A 12 m machine track stands on 24 feet on a plain concrete floor. At each foot an M20 levelling screw presses down, and an M16 anchor beside it ties the foot to the floor. Design the piece between screw and concrete.

Datum: the side of the track's beam and the foot's middle. Screw and anchor are both 165 mm out from the beam, the screw 38 mm to one side of the middle and the anchor 38 mm to the other. The foot's shelf is 68 mm above the floor. A hood covers the foot, with 286 mm of room along the beam and 268 mm outward.

The worst load on one screw is 12 kN, with the whole carriage over one pair of feet and the arm braking hard sideways. Keep the concrete below 5 MPa. Expect dust and damp floors. We need 4,800 a year.

The bare end of an M20 screw has at most 314 mm², so 12 kN would press on the concrete with 38 MPa or more. A plate has to spread that.

I make it 160 x 130 mm, from 120 to 250 mm out from the beam. The screw stands 42 and 45 mm from the nearest edges. Counting only the area centred on it, 84 x 90 mm, the floor sees 12,000 / 7,560 = 1.6 MPa.

That pressure bends the plate over 45 mm: 1.6 x 45² / 2 = 1,620 N mm per mm of width. At 12 mm thick this gives 1,620 / 24 = 68 MPa, which plain S235 carries easily.

The anchor passes through an 18 mm hole, so it also keeps the pad from creeping under the screw. The screw needs no socket. Corners are rounded to 8 mm. The pad is flat with one hole, so it is laser-cut in one pass and painted.

The part in FreeCAD (millimetres):

```python
"""Floor pad."""

import FreeCAD as App
import Part
from FreeCAD import Vector

JACK_X, JACK_Y, PAD, PAD_T, PAD_Y = 38, 165, (160, 130), 12, 185

pad = Part.makeBox(PAD[0], PAD[1], PAD_T, Vector(-PAD[0] / 2, PAD_Y - PAD[1] / 2, 0))
corners = [e for e in pad.Edges if e.BoundBox.ZLength > PAD_T / 2]
pad = pad.makeFillet(8, corners)

hole = Part.makeCylinder(18 / 2, PAD_T + 2, Vector(JACK_X, JACK_Y, -1))

result = pad.cut(hole)
Part.show(result)
```
